A battery drawer runs out sideways from a carrier on two telescopic slides, and each slide needs a support on the steel floor. Take the floor's top as z 0, the slide's back as y 0 with the drawer on the negative side, and the middle of the slide's fixing holes as x 0, positive outward. The slide is 19 deep and 76 high, its lower edge at z 14.7. It has four M6 threads at x ±110 and ±330, z 52.7. The drawer's tray spans x −356 to 364, with its underside at z 18.7. Drawer and pack weigh 85 kg, shared by two supports, and their centre travels out to x 868. The floor can take M8 threads where needed, and they must be reachable from above with the tray in place. We need 120 a year, for dry indoor use.

Run out, each support carries 417 N at x 868. It tips about the foot's outer end at x 390, so the inner floor screw holds 417 x 478 / 764 = 261 N, which is little for an M8.

A single angle does it: S235, 4.76 mm thick, 780 mm long, laser-cut, bent once and plated. The upright is 90.7 mm high, level with the slide's top edge, and backs its full height. Four 6.6 mm holes match the slide's threads.

The foot turns in under the slide, 50 mm deep. Plate and button head together stand 9.2 mm high, below the slide's 14.7 and the 18.7 of the tray that runs out over them. The two 9 mm floor holes sit at x ±374, beyond both ends of the tray, and at y −28. There a 14 mm screw head passes the 19 mm deep slide with 2 mm to spare, so a key reaches it straight from above. The bracket is symmetrical, so one shape serves both slides.

CAD program (CadQuery, mm):

```python
"""Slide bracket."""

import cadquery as cq

SHEET = 1.9
PLATE_6 = 6.35
CLEAR = {3: 3.4, 4: 4.5, 5: 5.5, 6: 6.6, 8: 9, 10: 11, 12: 13.5, 16: 17.5}  # ISO 273 medium
SKIRT_Z = 55
SILL_Z = SKIRT_Z + SHEET
FLOOR_TOP = SILL_Z + PLATE_6
SLIDE = (864, 19, 76)
SLIDE_Z = 116
CRADLE_SHEET = 4.76
CRADLE_L = 780
CRADLE_FOOT = 50
CRADLE_SCREWS = (-330, -110, 110, 330)
CRADLE_FEET = [(-374, -28), (374, -28)]


def make_slide_bracket():
    """Its underside is z = 0, and the face that takes the slide y = 0."""
    top = SLIDE_Z + SLIDE[2] / 2 - FLOOR_TOP
    bracket = (
        cq.Workplane("YZ")
        .polyline([
            (-CRADLE_FOOT, 0),
            (CRADLE_SHEET, 0),
            (CRADLE_SHEET, top),
            (0, top),
            (0, CRADLE_SHEET),
            (-CRADLE_FOOT, CRADLE_SHEET),
        ])
        .close()
        .extrude(CRADLE_L / 2, both=True)
    )
    # one thickness inside the bend
    bracket = (
        bracket.edges("|X")
        .edges(cq.selectors.NearestToPointSelector((0, CRADLE_SHEET, 0)))
        .fillet(2 * CRADLE_SHEET)
    )
    bracket = (
        bracket.edges("|X")
        .edges(cq.selectors.NearestToPointSelector((0, 0, CRADLE_SHEET)))
        .fillet(CRADLE_SHEET)
    )
    return (
        bracket
        .copyWorkplane(cq.Workplane("XY", origin=(0, 0, CRADLE_SHEET)))
        .pushPoints(CRADLE_FEET)
        .hole(CLEAR[8])
        .copyWorkplane(cq.Workplane("XZ"))
        .pushPoints([(x, SLIDE_Z - FLOOR_TOP) for x in CRADLE_SCREWS])
        .hole(CLEAR[6])
    )


result = make_slide_bracket()
```
